In a counter with closed number drums, a small pinion inside each pair of drums carries the count to the next wheel. This part holds that pinion still in space and supports the next wheel. Three sit in a row on one axle, 5 mm apart. Heights count from where the one before ends.

- Axle: fixed, 2.5 mm, with a flat 0.5 mm deep that faces the pinion. The part must neither turn nor creep on it.
- Pinion: six leaves, 4.7 mm across, 2.9 mm long, bore 1.3 mm; its axis is 4.2 mm from the axle's. Every other leaf is short and starts only at 1.1 mm, above the narrow part of the lower wheel's hollow.
- Lower wheel: a hollow with its floor at −0.1 mm and its rim at 2 mm, 11.8 mm across up to 0.8 mm and 13.4 mm above, where two carry teeth stand in to 11.8 mm. Between these teeth a notch 1 mm wide, cut out to the same 13.4 mm, lets the long leaves pass the narrow part.
- Next wheel: inside teeth, 11.4 mm across their tips, from 2.1 to 4.1 mm; then a web to 4.9 mm with a 4.5 mm bore, which turns on this part.
- Both wheels and the pinion turn freely, with little end play.
- Light hand-driven loads, no lubricant.
- 6,000 a year.

Pinion pin, wheel journal and spacer have to fit in 5 mm of length, so I make them one ABS moulding. ABS shrinks little, which helps such small fits.

A plate 10.8 mm across and 1 mm thick sits inside the next wheel's teeth with 0.3 mm to spare all round. From it a 1.15 mm pin reaches into the pinion. The plate and the lower wheel's floor shut the pinion in with 0.2 mm of end play.

Behind the plate a 4.35 mm journal carries the next wheel's web. On the other side a 6 mm nose butts against the carrier before it. As the nose is larger than the web's 4.5 mm bore, it also keeps the wheel between the two on its journal, again with 0.2 mm of play.

Nose and journal are cut away to a 5.1 mm circle, which clears the leaves by 0.2 mm. The bore is D-shaped and 0.03 mm under the axle's size: the flat stops rotation and the press stops creep. With the flat on the pinion's side, 0.9 mm of wall remains there.

The model, in OpenSCAD:

```openscad
// Pinion carrier. A plate with the pinion's pin; its nose butts on the carrier before it, and its back is the next wheel's journal.

$fn = 96;

PLAY = 0.2;
GAP = 0.1;
AXLE_D = 2.5;
AXLE_FLAT = 0.5;
WHEEL_PITCH = 5;
WHEEL_WEB = 0.8;
WHEEL_BORE = 4.5;
PINION_AT = 4.2;
PINION_L = 2.9;
PINION_BORE = 1.3;
CARRIER_D = 10.8;
CARRIER_NOSE = 6;
CARRIER_POCKET = 5.1;
CARRIER_GRIP = 0.03;
CARRY_PLAY = 0.15;
NOSE_L = PINION_L + GAP;
EPS = 0.01;

// The wheel axle where it has its flat, which looks along +x.
module axle_section(d) {
    difference() {
        circle(d = d);
        translate([d / 2 - AXLE_FLAT, -d / 2])
            square(d);
    }
}

module carrier() {
    difference() {
        union() {
            difference() {
                union() {
                    cylinder(d = CARRIER_NOSE, h = NOSE_L + EPS);
                    cylinder(d = WHEEL_BORE - CARRY_PLAY, h = WHEEL_PITCH);
                }
                translate([PINION_AT, 0, -EPS])
                    cylinder(d = CARRIER_POCKET, h = WHEEL_PITCH + 2 * EPS);
            }
            translate([0, 0, NOSE_L])
                cylinder(d = CARRIER_D, h = WHEEL_PITCH - NOSE_L - WHEEL_WEB - PLAY);
            translate([PINION_AT, 0, NOSE_L - (PINION_L - GAP)])
                cylinder(d = PINION_BORE - CARRY_PLAY, h = PINION_L - GAP + EPS);
        }
        translate([0, 0, -EPS])
            linear_extrude(WHEEL_PITCH + 2 * EPS)
                axle_section(AXLE_D - CARRIER_GRIP);
    }
}

carrier();
```
